Sliding ram of a hand rivet press, 3,000 a year. Heights are from the bench, at rest.

- Travel: 29.1 mm straight down
- Guides: two 14 mm bores in grey iron, at 126.5 to 137 mm and 187.5 to 208 mm
- Top, at 239.7 mm: pushed by an iron lobe of 16 mm radius that slides across it from the edge to the centre; 1.7 kN in work, 4 kN once
- Lower end, at 120.7 mm: takes upper dies and a tool stem with 1/4-20 UNC male threads, entering up to 14 mm; a lock nut is tightened against this end, so the plunger must be held from turning
- Return spring: 17.4 mm inside, standing on the lower guide; its upper end, at 183 mm, lifts the plunger with 20 to 39 N
- Oiled by hand; must come out for service

The two ends set the length at 119 mm. I grind the outside to 13.95 mm, for 0.05 mm of clearance in the guides.

The lobe rubs hard on the top, while the lower end has to be tapped. C45 steel suits both: the top is induction hardened and the thread stays soft. The plunger is turned from bright bar and ground after hardening. A 0.5 mm chamfer breaks the edge where the lobe starts.

The lower end is tapped 17 mm deep, enough for a 14 mm thread. A 2.5 mm cross hole, 63.5 mm up, takes a standard split pin for the spring to push on. It stays between the guides throughout the stroke, and drawing the pin frees the plunger.

A 4.2 mm cross hole at 100 mm takes a bar that holds the plunger while the nut is tightened. At rest it is above the upper guide. It enters that guide on the way down, so both mouths are countersunk.

The model, in FreeCAD:

```python
"""Plunger. z = 0 is its lower end, 120.7 mm above the bench at rest; z points up."""

from math import radians, tan
import FreeCAD as App
import Part
from FreeCAD import Vector

BORE_D = 14
PLAY = 0.05
PLUNGER_D, PLUNGER_L, TOP_CHAMFER, END_CHAMFER = BORE_D - PLAY, 119, 0.5, 1
UNC_D, UNC_PITCH = 6.35, 1.27  # upper die thread 1/4-20 UNC
PLUNGER_TAP, PLUNGER_DRILL = 17, 21
TOMMY_D, TOMMY_MOUTH, TOMMY_AT = 4.2, 5.2, 100  # a 4 mm bar holds the plunger against the lock nut
SPLIT_HOLE_D = 2.5
SPLIT_AT = 63.5


def drilled(d, depth):
    """A blind hole up from z = 0, with the drill's 140 degree point."""
    point = Part.makeCone(d / 2, 0, d / 2 * tan(radians(20)), Vector(0, 0, depth))
    return Part.makeCylinder(d / 2, depth).fuse(point)


def cross_hole(d, z):
    """A hole along x, right through the plunger."""
    return Part.makeCylinder(d / 2, 2 * PLUNGER_D, Vector(-PLUNGER_D, 0, z), Vector(1, 0, 0))


plunger = Part.makeCylinder(PLUNGER_D / 2, PLUNGER_L)
top_edges = [e for e in plunger.Edges if e.CenterOfMass.z > PLUNGER_L - 0.01]
plunger = plunger.makeChamfer(TOP_CHAMFER, top_edges)
end_edges = [e for e in plunger.Edges if e.CenterOfMass.z < 0.01]
plunger = plunger.makeChamfer(END_CHAMFER, end_edges)

plunger = plunger.cut(Part.makeCylinder(UNC_D / 2, PLUNGER_TAP))
plunger = plunger.cut(drilled(round(UNC_D - UNC_PITCH, 1), PLUNGER_DRILL))
plunger = plunger.cut(cross_hole(SPLIT_HOLE_D, SPLIT_AT))
plunger = plunger.cut(cross_hole(TOMMY_D, TOMMY_AT))
for side in (1, -1):
    # 90 degree countersink, from its tip outwards and on past the surface
    tip = Vector(side * (PLUNGER_D / 2 - TOMMY_MOUTH / 2), 0, TOMMY_AT)
    plunger = plunger.cut(Part.makeCone(0, TOMMY_MOUTH, TOMMY_MOUTH, tip, Vector(side, 0, 0)))

result = plunger.removeSplitter()
Part.show(result)
```
